- Joins the edge of a formed ABS tower shell to a metal rail. Six lugs carry one shell of about 2.2 kg, which also gets knocked.
- Datum: the axis of an M3 screw in the rail, with the rail's face at height 0.
- The shell's edge lies 7.3 mm to one side of the axis. Its inner face is 5.0 mm above the rail there, and falls 3° towards the rail going away from the edge.
- A cover strip lies 5.5 mm above the rail over the screw, whose head is 1.65 mm high.
- Shells come out up to 2 mm longer or shorter, along the rail.
- The shell must come off for service by undoing the screws.
- Needed: 1,200 a year.

At 1,200 a year a small mould pays, and ABS bonds well to an ABS shell.

The lug is a joggled tab, 24 mm long. The part on the rail is 3 mm thick, so the screw head ends at 4.65 mm, 0.85 mm under the strip. The other part steps up to the shell's inner face, leaves 0.1 mm for glue and follows the 3° slope over 17.4 mm. Draft leaves the lug 23.8 mm long there, which gives 23.8 x 17.4 = 414 mm² of bond per lug.

The screw hole is a slot of 7.8 x 3.8 mm along the rail. Its centres lie 4 mm apart, so the screw can sit 2 mm either way and take up the shell's length error. The wall stays between about 2.6 and 3 mm along both flat parts, which helps it to cool evenly. The ends, edges and slot have 1° of draft, since straight walls would drag in the mould. The ends and edges lean in toward the glue, and the slot narrows to 7.7 x 3.7 mm under the screw head, with its centres still 4 mm apart. Both inside corners of the step have a radius of 1 mm, because a knock can start a crack in a sharp one.

The model, in CadQuery:

```python
"""Shell lug."""

import math
import cadquery as cq


def tan(a):
    return math.tan(math.radians(a))


WALL = 3  # all formed covers
BOND = 0.2  # twice the glue line over the lug
TOWER_DRAFT = 3
STRIP_W = 62
SHELL_EDGE = STRIP_W / 2 + 0.8
LUG_X = 24.5
LUG_L = 24
LUG_SLOT = (7.8, 3.8)
RAIL_SINK = 8
DRAFT = 1  # of the lug's ends, edges and slot
STEP_R = 1  # in both inside corners of the step


def lug_lines():
    """Underside and top of a lug: a tab for the camera rail, joggled up to the shell's inside."""
    reach, edge, top = 18, SHELL_EDGE - LUG_X, RAIL_SINK - WALL - BOND / 2
    end = top - reach * tan(TOWER_DRAFT)
    return [(-5.5, 0), (edge + 0.5, 0), (edge + 3, top - 2.8), (edge + reach, end - 2.6)], [(edge + reach, end), (edge + 0.5, top), (edge - 1.5, 3), (-5.5, 3)]


def edge_at(corner):
    """Selects the edge across the lug at a corner of its section."""
    return cq.selectors.NearestToPointSelector((corner[0], 0, corner[1]))


under, over = lug_lines()
heel, tip = under[0][0], under[-1][0]

# trims ends and edges, with draft
trim = (
    cq.Workplane("XY")
    .center((heel + tip) / 2, 0)
    .rect(tip - heel, LUG_L)
    .extrude(RAIL_SINK, taper=DRAFT)
)
slot = cq.Workplane("XY").slot2D(*LUG_SLOT, angle=90).extrude(3, taper=DRAFT)

lug = (
    cq.Workplane("XZ", origin=(0, LUG_L, 0))
    .polyline(under + over)
    .close()
    .extrude(2 * LUG_L)
    .edges(edge_at(under[2]) + edge_at(over[2]))
    .fillet(STEP_R)
    .intersect(trim)
    .cut(slot)
)

result = lug
```
